This housing guides a 125 A plug into its socket and joins contacts, locking ring and body, at IP67 outdoors at -25 to +80 °C; 20,000 a year. From its mouth, the shroud is 81.5 mm outside, 72.5 mm inside, with a 7 mm key, and its root enters an 82.3 mm collar; a 98.6 mm gasket lies at 70.5 to 73 mm, the 76.5 mm contact carrier, fitting one way, at 73 mm and its cover at 90 mm, with 2.9 mm screws 108° either side of the key on a 39 mm radius. The body seats at 81.5 mm, with an 87.9 mm bore round an 83 × 2.5 mm O-ring and four M4 screws evenly spaced on a 51 mm radius, one of them 15° anticlockwise of the key seen from behind; there a one-piece ring's 110.6 mm lip pulls forward with 400 N, once its lugs, 107 mm apart, have passed from behind.

The ring is one piece, so its lugs have to get past the flange that its lip pulls on. A notch cut to 50.6 mm radius and a relief opposite at 56 mm leave 106.6 mm, and the 107 mm lugs pass with the ring held off centre. Elsewhere the 115.6 mm flange overlaps the lip by 2.5 mm a side.

Injection-moulded, light-stabilised PA6 suits the volume and insulates. Draft and lead-in narrow the shroud to 79.8 mm outside at the mouth; its root step is 82.0 mm, to enter the collar.

The flange is cored from behind to a ribbed 3.5 mm web, 2.3 mm at the relief, which avoids a thick lump. Its strength beside the lugs is to be tested. Blind holes take M4 inserts. The 84 mm spigot leaves 1.95 mm for the 2.5 mm cord, a 22 % squeeze. Two bosses inside it index the carrier and take its screws.

The model, in build123d:

```python
"""Front housing."""

from math import radians, tan
from build123d import *

TAPER = 0.6  # degrees of draft
DRAFT = tan(radians(TAPER))
PLAY = 0.3  # between mouldings
SHROUD_R, SHROUD_BORE_R, SHROUD_DEPTH = 40.75, 36.25, 73
MOUTH_R, LEAD_IN = 39.9, 12
KEY_ANGLE, KEY_W, KEY_H, KEY_L, KEY_NOSE = 90, 6, 3, 18, 2.5
ROOT_R, THROAT_Z = 41, 68  # the step at the shroud's root is low, to enter the narrowest socket collar, 82.3
FLANGE_R, FLANGE_FRONT, FLANGE_BACK, FLANGE_WEB = 57.8, 73, 81.5, 3.5
GASKET_R, GASKET_T = 49.3, 2.5
GASKET_SEAT_R = 40.8
NOTCH_ANGLE, NOTCH_W, RECESS_W, NOTCH_SIDE = 240, 65, 72, 34  # flared cuts: widths of the cutters at their wide end, outside the flange's rim, side angle
NOTCH_R, RELIEF_R = 50.6, 56  # deep enough for the ring to pass without tilting
NOTCH_RECESS, RELIEF_RECESS = 3.5, 1.2
SPIGOT_R, SPIGOT_BORE_R = 42, 38.4
SPIGOT_ROOT = FLANGE_FRONT + FLANGE_WEB
GROOVE_R = 46.3
O_RING_LEAD = 2
FIXING_R, FIXINGS, FIXING_D, FIXING_L = 39, (198, 342), 2.9, 13  # screws that hold the contact insert on the spigot
INDEX_R, INDEX_H, INDEX_W = 38, 4, 6  # their bosses let the insert in one way only, with the earth at 6 h
BOLT_CIRCLE_R = 51
BOLT_ANGLE = 15
BOLTS = 4
BOLT_ANGLES = [BOLT_ANGLE + 360 * k / BOLTS for k in range(BOLTS)]
INSERT_D, INSERT_L, INSERT_HEAD_D, INSERT_HEAD_T = 5.6, 6, 8, 0.8  # the body's bosses bear on the heads
BOSS_D = 8
INSERT_WEB = 11
CARRIER_L = 17
COVER_AT = SHROUD_DEPTH + CARRIER_L
O_RING_AT = SPIGOT_ROOT + O_RING_LEAD


def outline(*points, plane=Plane.XZ):
    """A closed sketch through (u, v) or (u, v, corner radius)."""
    with BuildSketch(plane) as sketch:
        Polygon(*[p[:2] for p in points], align=None)
        for u, v, radius in (p for p in points if len(p) == 3):
            fillet(sketch.vertices().sort_by_distance((u, v, 0))[0], radius)
    return sketch.sketch


def spots(radius, angles):
    """Places on a circle, each with its +x outward."""
    return Locations(*[Rot(Z=angle) * Pos(radius, 0) for angle in angles])


def drafted(sketch, length, taper=TAPER):
    """Each face of the sketch drawn out along z, with draft on its sides."""
    neutral = Plane(sketch.faces()[0].center(), z_dir=(0, 0, length))
    prisms = [Solid.extrude(face, (0, 0, length)) for face in sketch.faces()]
    return [prism.draft(prism.faces().filter_by(Axis.Z, reverse=True), neutral, taper) for prism in prisms]


def ribbed_pockets(inner, outer, web):
    """A ring of pockets, parted by the four screw bosses in their webs and two ribs between each pair."""
    with BuildSketch() as pockets:
        Circle(outer)
        Circle(inner, mode=Mode.SUBTRACT)
        with spots(BOLT_CIRCLE_R, BOLT_ANGLES):
            Circle(BOSS_D / 2, mode=Mode.SUBTRACT)
            Rectangle(16, web, mode=Mode.SUBTRACT)
        with PolarLocations(BOLT_CIRCLE_R, 3 * BOLTS, BOLT_ANGLE):
            Rectangle(16, 1.8, mode=Mode.SUBTRACT)
        fillet(pockets.vertices(), 0.5)
    return pockets.sketch


groove, ledge, step = FLANGE_FRONT - GASKET_T, SHROUD_DEPTH - PLAY, SPIGOT_R + 1.6
with BuildPart() as housing:
    revolve(outline(
        (SHROUD_BORE_R + 0.7, 0, 0.5), (MOUTH_R, 0, 0.4), (MOUTH_R + LEAD_IN * DRAFT, LEAD_IN),
        (SHROUD_R - (THROAT_Z - LEAD_IN) * DRAFT, LEAD_IN), (SHROUD_R, THROAT_Z), (ROOT_R - 0.02, THROAT_Z + 0.2),
        (ROOT_R, groove - 0.4), (GASKET_SEAT_R, groove), (GASKET_SEAT_R + 0.02, FLANGE_FRONT, 0.3),
        (FLANGE_R - 0.1, FLANGE_FRONT), (FLANGE_R, FLANGE_BACK), (GROOVE_R + 0.1, FLANGE_BACK), (GROOVE_R, SPIGOT_ROOT),
        (step + 0.05, SPIGOT_ROOT), (step, O_RING_AT), (SPIGOT_R, O_RING_AT, 0.3), (SPIGOT_R - 0.12, COVER_AT, 0.5),
        (SPIGOT_BORE_R + 0.2, COVER_AT, 0.5), (SPIGOT_BORE_R, ledge), (SHROUD_BORE_R + 0.9, ledge), (SHROUD_BORE_R, THROAT_Z)))
    # Key: a nose at the mouth, and a solid ridge behind it, slim enough not to sink
    for width, height, length in ((KEY_W + 1, KEY_H + 1, KEY_NOSE), (KEY_W - 1, KEY_H, KEY_L)):
        with BuildSketch():
            with spots(SHROUD_R + height - width, [KEY_ANGLE]):
                SlotOverall(2 * width, width)
            Circle(MOUTH_R - 1, mode=Mode.SUBTRACT)
        extrude(amount=length)
    # Bosses that index the carrier and take the fixing screws
    with BuildSketch(Plane.XY.offset(THROAT_Z), mode=Mode.PRIVATE) as bosses, spots(INDEX_R, FIXINGS):
        RectangleRounded(INDEX_H, INDEX_W, 1)
    add(drafted(bosses.sketch, COVER_AT - THROAT_Z))
    with BuildSketch(Plane.XY.offset(COVER_AT)), spots(FIXING_R, FIXINGS):
        Circle(0.42 * FIXING_D)
    extrude(amount=-FIXING_L, taper=TAPER, mode=Mode.SUBTRACT)
    # Ribbed pockets and insert holes in the flange's back
    with BuildSketch(Plane.XY.offset(FLANGE_BACK), mode=Mode.PRIVATE) as pockets:
        add(ribbed_pockets(GROOVE_R - 1, RELIEF_R - 1.8, INSERT_WEB))
        with spots(GASKET_R + 2, [NOTCH_ANGLE]):
            Trapezoid(RECESS_W + 6, 20, NOTCH_SIDE, rotation=90, mode=Mode.SUBTRACT)
    add(drafted(pockets.sketch, SPIGOT_ROOT - FLANGE_BACK), mode=Mode.SUBTRACT)
    with Locations((0, 0, FLANGE_BACK)), spots(BOLT_CIRCLE_R, BOLT_ANGLES):
        CounterBoreHole(INSERT_D / 2, INSERT_HEAD_D / 2, INSERT_HEAD_T, INSERT_L + 1)
    # A notch and a relief opposite it, each in a recess, let the ring's lugs pass the flange
    for angle, radius, recess in ((NOTCH_ANGLE, NOTCH_R, NOTCH_RECESS), (NOTCH_ANGLE - 180, RELIEF_R, RELIEF_RECESS)):
        for inner, width, depth in ((GASKET_R + 0.1, RECESS_W, recess), (radius - 0.1, NOTCH_W, FLANGE_BACK - FLANGE_FRONT)):
            with BuildSketch(Plane.XY.offset(FLANGE_FRONT), mode=Mode.PRIVATE) as cut:
                with spots(GASKET_R + 2, [angle]):
                    Trapezoid(width, 20, NOTCH_SIDE, rotation=90)
                Circle(inner, mode=Mode.SUBTRACT)
            add(drafted(cut.sketch, depth), mode=Mode.SUBTRACT)

result = housing.part
```
